At the far end of a closed linear slide, one part must hold the screw's floating bearing and stop the carriage. Heights are from the slide's flat aluminium floor, 7 mm thick. Lengths are from the carriage's end face when it first touches the buffers.

- Screw axis: 30.5 mm high, on the middle line. Bearing 6000: 26 mm outside, 8 mm wide. It must slide as the screw warms.
- Two buffers, 12 mm in diameter and 11 mm long with M3 studs, meet the carriage 32 mm either side and 33 mm high. They yield 5 mm and together absorb 5.3 J.
- The nut's 48 mm flange and its grease nipple run 16.5 mm ahead of the carriage and mustn't strike anything.
- An end block stands at 35 mm; stay below 50 mm in height.

The slide is closed against paint. 300 a year.

The nut runs ahead of the carriage, so a plain wall that held the buffers would be hit by the nut first. The part is therefore a U in plan. Two cheeks, 13.5 mm wide, bring the buffers forward, and the nut's flange enters the 51 mm gap between them with 1.5 mm at each side. With the buffers squeezed, the nipple reaches 21.5 mm and the rear wall starts at 24 mm.

That wall is 11 mm thick, with a 26 mm bore right through. The 8 mm bearing has 3 mm of spare length to slide in.

Stopping 5.3 J in 5 mm means 1,060 N on average, and twice that, 2,120 N, at the peak if the buffers stiffen evenly. The peak acts 33 mm up and tips the part about its rear edge, 18 mm behind two M5 screws from below: 2,120 x 33 / 18 / 2 = 1,940 N each, which M5 carries easily. One dowel hole and one slot, 40 mm apart, set the bore on the axis. It is milled from 6061-T6 flat bar, 78 mm wide and 48.5 mm high, and anodised.

CAD program (build123d, mm):

```python
"""Tail support. The floating bearing slides in its bore as the screw warms. Two cheeks hold the buffers out to the carriage, so the nut strikes nothing.

y runs from the slide's motor end: the carriage's end face first touches the buffers at y = 656. z runs up from the slide's underside: its floor is at z = 7.
"""

import math
from collections import namedtuple
from build123d import *

SIDES = (-1, 1)
DOWN = (0, 0, -1)
RIGHT = (1, 0, 0)
FRONT = (0, -1, 0)
BACK = (0, 1, 0)
PITCH = {3: 0.5, 4: 0.7, 5: 0.8, 6: 1, 12: 1.75}  # ISO 261 coarse threads
LEAD_IN = 0.3
BORE_LEAD_IN = 0.5
STROKE = 400
STROKE_START = 190
OVERRUN = 6
BUFFER_L = 11
BUFFER_AT = (32, 40)
FLOOR = 7
AXIS_Z = 37.5
CARRIAGE_L = 120
NOSE_TOP = 55.5
SEAT_W = 78
TAIL_Y, TAIL_END, TAIL_BORE, TAIL_GAP = 680, 691, 26, 51  # seat for a 6000 bearing; the nut's flange runs into the gap before it
DOWEL_D = 4
DOWEL_SLOT_L, DOWEL_SLOT_W = DOWEL_D + 1, DOWEL_D + 0.04  # for the second dowel of a pair; the width is milled within 0.02
TAIL_FACE = STROKE_START + STROKE + OVERRUN + CARRIAGE_L / 2 + BUFFER_L
Holes = namedtuple("Holes", "kind d out spots depth through head pitch", defaults=(True, None, None))


def tapped(m, out, spots, depth, through=False, pitch=None):
    return Holes("tap", m, out, spots, depth, through, None, pitch or PITCH[m])


def reamed(d, out, spots, depth, through=False):
    return Holes("ream", d, out, spots, depth, through)


def drilled_depth(holes):
    """How deep the drill goes ahead of the tap or reamer in a blind hole."""
    return holes.depth + {"drill": 0, "ream": 0.6, "tap": 2 * (holes.pitch or 0)}[holes.kind]


def core_d(holes):
    """The drill ahead of the tap or reamer."""
    reaming_stock = 0.2 if holes.d <= 13 else 0.25
    return round(holes.d - {"drill": 0, "ream": reaming_stock, "tap": holes.pitch}[holes.kind], 2)


def drill(*patterns):
    """Cuts patterns of holes into the part being built."""
    for holes in patterns:
        cut = dict(align=(Align.CENTER, Align.CENTER, Align.MAX), mode=Mode.SUBTRACT)
        with Locations(*[Plane(spot, z_dir=holes.out) for spot in holes.spots]):
            Cylinder(holes.d / 2, holes.depth, **cut)
            if holes.kind != "drill" and not holes.through:
                Cylinder(core_d(holes) / 2, drilled_depth(holes), **cut)
            if holes.kind == "drill" and not holes.through:
                with Locations((0, 0, -holes.depth)):
                    Cone(0, holes.d / 2, 0.3 * holes.d, **cut)
            if isinstance(holes.head, tuple):
                Cylinder(holes.head[0] / 2, holes.head[1], **cut)
            elif holes.head or holes.kind == "ream":
                mouth = holes.head or holes.d + 2 * LEAD_IN
                Cone(holes.d / 2, mouth / 2, (mouth - holes.d) / 2, **cut)


DowelSlot = namedtuple("DowelSlot", "out spot along depth through", defaults=(False,))


def slot_plan(slot, margin=0):
    """The outline of a dowel slot at its mouth, facing into the metal."""
    with BuildSketch(Plane(slot.spot, x_dir=slot.along, z_dir=-Vector(slot.out))) as plan:
        SlotOverall(DOWEL_SLOT_L + 2 * margin, DOWEL_SLOT_W + 2 * margin)
    return plan.sketch.face()


def cut_slots(*slots):
    """Cuts dowel slots, with their lead-ins, into the part being built."""
    for slot in slots:
        extrude(slot_plan(slot), amount=slot.depth, mode=Mode.SUBTRACT)
        extrude(slot_plan(slot, LEAD_IN), amount=LEAD_IN, taper=45, mode=Mode.SUBTRACT)


def slab(xs, ys, zs, mode=Mode.ADD):
    """A block between two values on each axis."""
    with Locations((min(xs), min(ys), min(zs))):
        Box(abs(xs[1] - xs[0]), abs(ys[1] - ys[0]), abs(zs[1] - zs[0]), align=(Align.MIN,) * 3, mode=mode)


def barrel(d, start, way, length, mode=Mode.ADD):
    """A cylinder from start along way."""
    with Locations(Plane(start, z_dir=way)):
        Cylinder(d / 2, length, align=(Align.CENTER, Align.CENTER, Align.MIN), mode=mode)


def across(width):
    return -width / 2, width / 2


def outline(points):
    """A face through corners (x, y); a third number rounds that corner."""
    runs = []
    for before, corner, after in zip(points[-1:] + points[:-1], points, points[1:] + points[:1]):
        at = Vector(corner[:2])
        if len(corner) == 2:
            runs.append([at])
            continue
        a, b = (Vector(before[:2]) - at).normalized(), (Vector(after[:2]) - at).normalized()
        half = math.acos(a.dot(b)) / 2
        reach, inset = corner[2] / math.tan(half), corner[2] / math.sin(half) - corner[2]
        runs.append([at + a * reach, at + (a + b).normalized() * inset, at + b * reach])
    edges = []
    for run, following in zip(runs, runs[1:] + runs[:1]):
        edges += [Edge.make_three_point_arc(*run)] if len(run) == 3 else []
        edges += [Edge.make_line(run[-1], following[0])] if (run[-1] - following[0]).length > 1e-6 else []
    face = Face(Wire(edges))
    return face if face.normal_at().Z > 0 else -face


def rounded(xs, ys, r):
    return outline([(xs[0], ys[0], r), (xs[1], ys[0], r), (xs[1], ys[1], r), (xs[0], ys[1], r)])


def run(face, y0, y1, mode=Mode.ADD):
    """Extrudes a section (x, z) along y."""
    extrude(face.moved(Plane.XZ.offset(-y0).location), amount=y1 - y0, dir=BACK, mode=mode)


TAIL_SCREWS, TAIL_DOWELS = [(s * BUFFER_AT[0], TAIL_FACE + 6) for s in SIDES], [(s * 20, (TAIL_Y + TAIL_END) / 2) for s in SIDES]


def lead_in(d, y, z, way, width=BORE_LEAD_IN):
    """The chamfer at the mouth of a bore along y."""
    with Locations(Plane((0, y, z), z_dir=(0, way, 0))):
        Cone(d / 2 + width, d / 2, width, align=(Align.CENTER, Align.CENTER, Align.MIN), mode=Mode.SUBTRACT)


TAIL_HOLES = {"body": tapped(5, DOWN, [(*p, FLOOR) for p in TAIL_SCREWS], 10.5),
              "dowel": reamed(4, DOWN, [(*TAIL_DOWELS[0], FLOOR)], 6.5),
              "buffers": tapped(3, FRONT, [(s * BUFFER_AT[0], TAIL_FACE, BUFFER_AT[1]) for s in SIDES], 6)}
TAIL_SLOT = DowelSlot(DOWN, (*TAIL_DOWELS[1], FLOOR), RIGHT, TAIL_HOLES["dowel"].depth)


def tail_outline():
    return rounded(across(SEAT_W), (FLOOR, NOSE_TOP), 1)


with BuildPart() as part:
    run(tail_outline(), TAIL_FACE, TAIL_END)
    slab(across(TAIL_GAP), (TAIL_FACE, TAIL_Y), (FLOOR, NOSE_TOP), Mode.SUBTRACT)
    barrel(TAIL_BORE, (0, TAIL_Y, AXIS_Z), BACK, TAIL_END - TAIL_Y, Mode.SUBTRACT)
    lead_in(TAIL_BORE, TAIL_Y, AXIS_Z, 1)
    drill(*TAIL_HOLES.values())
    cut_slots(TAIL_SLOT)

result = part.part
```
